To drain the fogging unit, staff pull a stopcock on a silicone hose out through a grille. Inside, something must guide that hose and keep the stopcock from being pushed back out of reach.

Datum is the top of the unit's 3 mm aluminium floor. The hose is 11 mm in diameter and runs level, 41 mm above the datum, square to the grille. From inside it arrives out of a bend. Just behind the stopcock it wears a clip of 12 mm diameter, whose ear stands out to 8.5 mm from the hose's centre. The floor has two 3.4 mm holes, 20 mm apart across the hose and directly beneath it, reached from below.

Expect a finger to push the stopcock inward with 20 N. Drips of disinfectant are possible. One per robot, 200 a year.

An eye on a stalk does both jobs. At 200 a year a mould doesn't pay, so it is laser-sintered in PA12, which stands up to disinfectant and is slippery enough for the hose.

The eye's bore is 12 mm, 1 mm more than the hose, and it is 12 mm long with a 3 mm wall. On the inner side the bore flares to 15 mm, so a hose coming out of its bend doesn't catch. The clip's ear is too large for the bore and stops against the outer end.

The stalk is 4 mm thick and 12 mm deep along the hose, the way it is pushed. Twenty newtons, 31 mm above the foot, give 620 / 96 = 6.5 MPa.

The foot is 28 x 8 mm and 10 mm high. It has two 2.3 mm pilot holes, 8 mm deep, for 2.9 mm tapping screws from below, so no nuts are needed.

CAD program (FreeCAD, mm):

```python
"""Hose guide. The drain hose slides in its eye, and the stopcock's clip stops against it."""

import FreeCAD as App
import Part
from FreeCAD import Vector

WALL = 3
PILOT_D = 2.3  # for 2.9 mm tapping screws
FLOOR_Z = 440
FLOOR_T = 3
FLOOR_TOP = FLOOR_Z + FLOOR_T
DRAIN_Z = 484


def pair(pitch, at=(0, 0)):
    return [Vector(at[0] + i * pitch / 2, at[1], 0) for i in (-1, 1)]


def slot(pitch, width):
    """A face on XY with round ends, their centres pitch apart along x."""
    x, r = pitch / 2, width / 2
    return Part.Face(Part.Wire([
        Part.LineSegment(Vector(-x, -r, 0), Vector(x, -r, 0)).toShape(),
        Part.Arc(Vector(x, -r, 0), Vector(x + r, 0, 0), Vector(x, r, 0)).toShape(),
        Part.LineSegment(Vector(x, r, 0), Vector(-x, r, 0)).toShape(),
        Part.Arc(Vector(-x, r, 0), Vector(-x - r, 0, 0), Vector(-x, -r, 0)).toShape(),
    ]))


SLEEVE_BORE = 12
SLEEVE_L = 12
SLEEVE_SCREW_PITCH = 20

height, eye = DRAIN_Z - FLOOR_TOP, SLEEVE_BORE / 2
along = Vector(0, -1, 0)

foot = slot(SLEEVE_SCREW_PITCH, 8).extrude(Vector(0, 0, 10))
post = Part.makeBox(4, SLEEVE_L, height, Vector(-2, -SLEEVE_L / 2, 0))
sleeve = Part.makeCylinder(eye + WALL, SLEEVE_L, Vector(0, SLEEVE_L / 2, height), along)
guide = foot.multiFuse([post, sleeve]).removeSplitter()

# the bore, with a wide mouth at +y and a small chamfer at -y
guide = guide.cut([
    Part.makeCone(eye + 1.5, eye, 3, Vector(0, SLEEVE_L / 2, height), along),
    Part.makeCylinder(eye, SLEEVE_L - 3.5, Vector(0, SLEEVE_L / 2 - 3, height), along),
    Part.makeCone(eye, eye + 0.5, 0.5, Vector(0, 0.5 - SLEEVE_L / 2, height), along),
])
guide = guide.cut([Part.makeCylinder(PILOT_D / 2, 8, p) for p in pair(SLEEVE_SCREW_PITCH)])

result = guide.removeSplitter()
Part.show(result)
```
